- Six of these work in pairs in a press tool, 120 a year in all. Each pair pushes one finger over when the ram comes down.
- A link joins two parallel pins of 2.96 mm, 30 mm apart, and turns on both by up to 50 degrees.
- The two links of a pair lie on either side of a 4 mm thick finger at one end and a 4 mm arm at the other. Pin head and clip are 8.3 mm apart.
- With the finger fully over, the lower pin's axis is 3.6 mm above the top face of a disc and 3.3 mm outside its rim. The link must not touch the disc.
- Load: compression, up to 420 N a link if a finger is blocked.
- Dry indoor air, no regular oiling.

The 8.3 mm between pin head and clip, less the 4 mm finger, leaves 2.15 mm a link, so the sheet is 2 mm thick. The disc limits the width: at 6 mm, with round ends, the link clears the disc's rim by about 1.6 mm.

At a pin hole, (6 - 3) x 2 = 6 mm² remains, and 420 N gives 70 MPa. As a strut, 30 mm long and 2 mm thick, the link has an Euler load of about 8 kN, so it would yield before it buckled. Stainless 304 carries both easily and needs no coating that could rub off on the pins.

The outline is laser-cut. The holes are then drilled and reamed to 3 mm in a jig, because their spacing sets how far the finger moves and a laser-cut hole is too rough to turn on.

The part in build123d (millimetres):

```python
"""Link."""

from typing import NamedTuple
from build123d import *

UP, DOWN = (0, 0, 1), (0, 0, -1)
FORE, AFT = (1, 0, 0), (-1, 0, 0)
RIGHT = (0, 1, 0)
ON = (Align.CENTER, Align.CENTER, Align.MIN)
PITCH = {2.5: 0.45, 3: 0.5, 4: 0.7, 5: 0.8, 6: 1.0, 8: 1.25, 12: 1.5}  # M12 x 1.5 is the gland thread of IEC 60423
LEAD_IN = 0.5
REAM_STOCK = 0.2
LINK_L, LINK_W, LINK_T = 30, 6, 2
PIVOT_HOLE = 3


def level(points, z, about=(0, 0)):
    return [(about[0] + x, about[1] + y, z) for x, y in points]


def facing(point, way):
    """The place at a point whose z axis looks that way."""
    return Plane(origin=point, x_dir=RIGHT if way in (FORE, AFT) else FORE if way[0] == 0 else UP, z_dir=way).location


class Holes(NamedTuple):
    """Like holes, from their mouths along one way. kind: drill, tap, ream, bore, or flat (flat-bottomed)."""

    name: str
    kind: str
    d: float
    depth: float
    way: tuple
    mouths: list
    through: bool = True
    counterbore: tuple = None
    countersink: float = None

    @property
    def pilot_d(self):
        return self.d - {"tap": PITCH.get(self.d, 0), "ream": REAM_STOCK}.get(self.kind, 0)

    @property
    def pilot_depth(self):
        return self.depth + {"tap": 3 * PITCH.get(self.d, 0), "ream": 1}.get(self.kind, 0)

    @property
    def mouth_d(self):
        return self.countersink or (self.d + 2 * min(LEAD_IN, self.d / 10) if self.kind in ("ream", "bore") else None)


def cut_holes(*sets):
    """Cuts hole sets into the part that is being built."""
    for holes in sets:
        with Locations(*[facing(mouth, holes.way) for mouth in holes.mouths]):
            Cylinder(holes.d / 2, holes.depth, align=ON, mode=Mode.SUBTRACT)
            if not holes.through and holes.pilot_depth > holes.depth:
                Cylinder(holes.pilot_d / 2, holes.pilot_depth, align=ON, mode=Mode.SUBTRACT)
            if holes.counterbore:
                Cylinder(holes.counterbore[0] / 2, holes.counterbore[1], align=ON, mode=Mode.SUBTRACT)
            if holes.mouth_d:
                Cone(holes.mouth_d / 2, holes.d / 2, (holes.mouth_d - holes.d) / 2, align=ON, mode=Mode.SUBTRACT)


LINK_HOLES = [Holes("pivots", "ream", PIVOT_HOLE, LINK_T, DOWN, level([(0, 0), (0, LINK_L)], LINK_T))]

with BuildPart() as link:
    with BuildSketch():
        with Locations((0, LINK_L / 2)):
            SlotCenterToCenter(LINK_L, LINK_W, rotation=90)
    extrude(amount=LINK_T)
    cut_holes(*LINK_HOLES)

result = link.part
```
